Design the removable cover that keeps stones and brushwood off the hoses under a tracked carrier's chassis.

The opening lies between two chassis rails with inner faces 464 mm apart and, at its tightest, between two cross beams 710 mm apart. Measure from its centre. Four M8 threads wait at ±320 mm along and ±170 mm across, in two crosspieces whose undersides are 3 mm above the rails' lower edges. When clean, the cover must not hang below those edges; low screw heads may.

Up to 30 kg of mud can settle on it, shaken at 3 g. Water has to get out. The machine takes three, so 120 a year, and one person fits each from below.

A flat sheet is enough here. At 3 mm thick it fills the step under the crosspieces and ends level with the rails. I make it 690 × 448 mm, which leaves 10 mm at each beam and 8 mm at each rail, so that it drops out even with dirt round its edge. The corners have a 15 mm radius.

Cover and mud weigh 37 kg, or 1.1 kN at 3 g. Spread over the 640 mm between the screw rows, that bends the sheet with 88 N m. Across the middle hole its section modulus is 642 mm³, so it sees 137 MPa, which S235 carries. It sags about 6 mm under still mud, which I accept rather than add folds.

Four 9 mm holes take the M8 screws, and a 20 mm hole in the middle lets water out. The sheet is laser cut and powder coated.

The part in build123d (millimetres):

```python
"""Belly cover."""

from build123d import *

BOTH = (-1, 1)  # near side, far side
UP = (0, 0, 1)
DOWN = (0, 0, -1)
AHEAD = (1, 0, 0)
FAR = (0, 1, 0)
CLEAR = {3: 3.4, 4: 4.5, 5: 5.5, 6: 6.6, 8: 9, 10: 11, 12: 13.5, 16: 17.5, 20: 22}
RIVET_NUT = {6: (9, 12, 13.5, 6.5), 8: (11, 14, 15, 8)}  # countersunk blind rivet nuts: hole, head, length as set, thread
RAIL_Y = 240
RAIL_T = 8
BELLY_L = 690
BELLY_T = 3
BELLY_DX = 320
BELLY_DY = 170
RAIL_IN = RAIL_Y - RAIL_T


def at(point, z=UP, x=None):
    """The place at a point whose own Z, and X if given, lie along these directions."""
    return Location(Plane(origin=point, z_dir=z, x_dir=x or (FAR if abs(z[0]) > 0.9 else AHEAD)))


def corners(dx, dy):
    return [(a * dx, b * dy) for a in BOTH for b in BOTH]


def outline(points, r=0):
    """A polygon with rounded corners; a third number is that corner's own radius."""
    with BuildSketch() as s:
        Polygon(*[p[:2] for p in points], align=None)
        for p in points:
            if radius := p[2] if len(p) > 2 else r:
                fillet(s.vertices().sort_by_distance((p[0], p[1], 0))[0], radius)
    return s.sketch


def oblong(x0, x1, y0, y1, r=0):
    return outline([(x0, y0), (x1, y0), (x1, y1), (x0, y1)], r)


def holes(d, points):
    """Round holes in the open sketch."""
    with Locations(*points):
        Circle(d / 2, mode=Mode.SUBTRACT)


def nut_seat(d, t, points, axis=UP):
    """Countersunk holes for rivet nuts, through a wall of the open part."""
    with Locations(*[at(p, axis) for p in points]):
        CounterSinkHole(RIVET_NUT[d][0] / 2, RIVET_NUT[d][1] / 2, t, 90)


def plate(section, t, cuts=(), bores=(), seats=(), under=False):
    """A flat plate from z = 0 up: its outline, the sketches cut from it, (diameter, centres) of its round holes, and (thread, centres) of its rivet nuts."""
    with BuildPart() as p:
        with BuildSketch():
            add(section)
            for cut in cuts:
                add(cut, mode=Mode.SUBTRACT)
            for d, points in bores:
                holes(d, points)
        extrude(amount=t)
        for d, points in seats:
            nut_seat(d, t, [(x, y, 0 if under else t) for x, y in points], DOWN if under else UP)
    return p.part


half = RAIL_IN - 8

result = plate(oblong(-BELLY_L / 2, BELLY_L / 2, -half, half, 15), BELLY_T, bores=[(CLEAR[8], corners(BELLY_DX, BELLY_DY)), (20, [(0, 0)])])
```
